Behind the UV lamps of a disinfection robot the chamber needs a rear screen. It keeps most of the light off the plastic housing, sends some of it back, and largely separates the fan's incoming air from the air leaving the lamps.

Origin: chamber axis on the lower plate, rear toward +y. Two parallel plates lie 209 mm apart, each 1.9 mm thick. Both have slots of 12.4 × 1.5 mm: two along x at (±45, 140), two along y at (±154, 92).
- The pane's rear edges are at y = 84, and the screen must start ahead of them.
- Air outlets in the lower plate reach back to y = 136; keep them inside the screen.
- Switch contacts outside it reach forward to y = 147.
- The pane's channel leaves |x| < 156 free.

No load beyond its own weight. Lamp heat, constant UV-C. 200 a year.

The screen has to stand constant UV-C and reflect it, so it is bright-anodised 5052 aluminium. Carrying nothing but itself, it can be thin: 1.21 mm, which also fits the 1.5 mm slots.

One strip bent to a U closes the back and both sides. Its back lies at y = 140, behind the air outlets and about 6 mm clear of the switch contacts. Its sides stand at x = ±154 and begin at y = 80, so they overlap the pane's rear edges by 4 mm. Some light still passes between them and the pane's channel. The two corners are rolled to a 40 mm inside radius.

The strip is 209 mm high and fills the space between the plates. Four tabs on each edge, 12 mm wide and 4 mm long, drop into the slots. The plates trap the liner when they are drawn together, so it needs no screws and lifts out once the upper plate is off.

The part in CadQuery (millimetres):

```python
"""Liner."""

import cadquery as cq

MIRROR_T = 1.21
CORE_H = 209
LINER_X, LINER_FROM, LINER_BACK, LINER_BEND = 154, 80, 140, 40
WALL_TAB = 12
WALL_TAB_H = 4
WALL_TAB_X = 45
SIDES = (1, -1)  # left, right


def block(offset, radius):
    """The block within the liner's middle line, grown by offset, with its back corners rounded."""
    return (
        cq.Workplane("XY", origin=(0, LINER_FROM, 0))
        .box(
            2 * (LINER_X + offset),
            LINER_BACK + offset - LINER_FROM,
            CORE_H,
            centered=(True, False, False),
        )
        .edges("|Z and >Y")
        .fillet(radius)
    )


wall = block(MIRROR_T / 2, LINER_BEND + MIRROR_T).cut(block(-MIRROR_T / 2, LINER_BEND))

tab_plane = cq.Workplane("XY", origin=(0, 0, CORE_H / 2))
back_tabs = tab_plane.pushPoints([(s * WALL_TAB_X, LINER_BACK) for s in SIDES]).box(
    WALL_TAB, MIRROR_T, CORE_H + 2 * WALL_TAB_H
)
side_tabs = tab_plane.pushPoints([(s * LINER_X, LINER_FROM + WALL_TAB) for s in SIDES]).box(
    MIRROR_T, WALL_TAB, CORE_H + 2 * WALL_TAB_H
)

result = wall.union(back_tabs).union(side_tabs)
```
